Inside a robot's spring balancer, a disc on the end of the pull rod squeezes the coil spring. The disc also keeps the rod's tail central in the tube.

- Tube: 144 mm bore, as drawn, not machined.
- Spring: 136 outside, 104 inside, up to 5.9 kN, with a stroke of 160 mm on every carton.
- Rod: an M20 end behind a 30 mm shoulder. The disc sits against the shoulder and an M20 nut, 30 across flats, pulls on its back.
- The spring's end lies 12 mm behind the rod's shoulder.
- From shoulder to the nut's seat there are at most 30 mm.
- No metal may rub on the tube. PTFE guide tape, 9.7 x 2.5, is available.
- We need 300 a year.

The spring pushes on a ring of 120 mm mean diameter while the nut holds the disc at its centre, so it works as a dished plate. C45 turned from bar, 28 thick in the middle, sees about 22 MPa at the nut's edge.

The front 12 mm is a 100 mm boss that enters the spring with 2 mm of play all round and a 3 mm chamfer to find its way in. Behind it the flange is 143 across and 16 thick, giving the coil a full seat. That leaves 0.5 mm to the tube. A groove 138.6 in diameter and 9.9 wide holds the guide tape, which stands proud of the steel and does all the touching. A groove of 139 would leave the tape no play: 139 + 2 x 2.5 = 144, the bore's nominal size, and a drawn bore varies by some tenths, so the tape would bind in a tight tube. At 138.6 the tape has 0.2 mm of play all round, still stands 0.3 mm proud of the steel, and enters any bore down to 143.6. The 20.2 bore slips over the M20 thread.

The model, in CadQuery:

```python
"""Piston. Z runs along the rod toward the nut; the rod's shoulder is at z = 193, and the spring's end at z = 205."""

import cadquery as cq

CAN_BORE = 144
SPRING_AT = 205
LOCATOR = 100
ROD_SHOULDER = SPRING_AT - 12
PISTON_BACK = SPRING_AT + 16
# The guide tape is 2.5 thick: on this root it has 0.2 of play all round in the tube
PISTON_D, BAND_ROOT, BAND_AT, BAND_W = CAN_BORE - 1, CAN_BORE - 5.4, SPRING_AT + 3, 9.7

locator = (
    cq.Workplane("XY", origin=(0, 0, ROD_SHOULDER))
    .circle(LOCATOR / 2)
    .extrude(SPRING_AT - ROD_SHOULDER)
    .edges("<Z")
    .chamfer(3)
)

band_groove = (
    cq.Workplane("XY", origin=(0, 0, BAND_AT))
    .circle(PISTON_D / 2 + 1)
    .circle(BAND_ROOT / 2)
    .extrude(BAND_W + 0.2)
)

result = (
    cq.Workplane("XY", origin=(0, 0, SPRING_AT))
    .circle(PISTON_D / 2)
    .extrude(PISTON_BACK - SPRING_AT)
    .edges("%CIRCLE")
    .chamfer(1)
    .cut(band_groove)
    .union(locator)
    .faces(">Z")
    .workplane()
    .hole(20.2)
    .faces("<Z")
    .edges(cq.selectors.RadiusNthSelector(0))
    .chamfer(1)
    .faces(">Z")
    .edges(cq.selectors.RadiusNthSelector(0))
    .chamfer(0.5)
)
```
